The fitter sets a door closer's power by turning this screw from outside the oil-filled cylinder.

1. It passes through a fixed plug, 14 mm thick, with a 10 mm bore. It must seal there against 50 bar and still turn.
2. Inside the plug, a 10 x 16 mm shim, 1 mm thick, takes the thrust.
3. A clip for an 8 mm groove goes on outside the plug.
4. On the inner side it drives a nut 11 mm long through 35 mm of travel, which starts at the screw's collar. The nut's first 2 mm on the plug side are bored out to 11 mm. The nut cannot turn and is pushed toward the plug by springs, with up to 2.4 kN.
5. Clockwise turning must add power, and the setting must hold by itself.
6. A hexagon key is used from outside.

Volume: 40,000 a year.

Clockwise must drive the nut inward, away from the fitter, so the thread is left-hand. M10 x 1.5 has a lead angle of 3 degrees and locks itself under the springs. The threaded end is 35 + 11 = 46 mm long. The 1.5 mm next to the collar is left for the rolled thread's run-out, which the nut's bored-out end clears.

A 17 mm collar, 3 mm thick, presses on the shim. The oil adds to the springs' push: 50 bar on the 10 mm bore's 78.5 mm² is 0.39 kN. Together, 2.8 kN / 122 mm² = 23 MPa, which is low for steel. A collar on a slim shank suits cold heading. The blank is 23MnB4, the thread is rolled, the two grooves are turned, and the screw is hardened to 30 HRC and zinc-plated.

The 9.9 mm stem is 18 mm long and stands 3 mm out of the plug, room for the clip's groove. An 8.1 mm groove holds an 8 x 1.2 mm O-ring, squeezed about 21% in the 10 mm bore. The socket takes a 5 mm key and is 4 mm deep.

The model, in OpenSCAD:

```openscad
// Adjusting screw.

$fn = 96;
eps = 0.01;

PLUG_L = 11;
SCREW_D = 10;
SCREW_L = 46;
STEM_L = 17;
COLLAR_D = 17;
COLLAR_T = 3;
SHIM_T = 1;

// What a groove of this root diameter takes from a shaft.
module groove(d, width, z) {
    translate([0, 0, z - width / 2])
        linear_extrude(width)
            difference() {
                circle(r = d);
                circle(d = d);
            }
}

PLUG_T = 3;
// O-ring 8 x 1.2, socket for a 5 mm key
STEM_GROOVE = [8.1, 1.7];
STEM_RING = 5;
STEM_KEY = [5.1, 4];
CLIP_GROOVE = [8, 1.05];
CLIP_Z = -SHIM_T - PLUG_L - PLUG_T - 0.7;

function screw_outline(thread_d) =
    let (stem = SCREW_D / 2 - 0.05)
    [
        [0, -STEM_L - SHIM_T],
        [stem - 0.4, -STEM_L - SHIM_T],
        [stem, 0.7 - STEM_L - SHIM_T],
        [stem, 0],
        [COLLAR_D / 2, 0],
        [COLLAR_D / 2, COLLAR_T],
        [thread_d / 2, COLLAR_T],
        [thread_d / 2, COLLAR_T + SCREW_L],
        [0, COLLAR_T + SCREW_L]
    ];

module screw() {
    difference() {
        rotate_extrude()
            polygon(screw_outline(SCREW_D));
        groove(STEM_GROOVE[0], STEM_GROOVE[1], -STEM_RING);
        groove(CLIP_GROOVE[0], CLIP_GROOVE[1], CLIP_Z);
    }
}

module socket() {
    translate([0, 0, -STEM_L - SHIM_T - eps])
        cylinder(h = STEM_KEY[1] + eps, d = STEM_KEY[0] / cos(30), $fn = 6);
}

difference() {
    screw();
    socket();
}
```
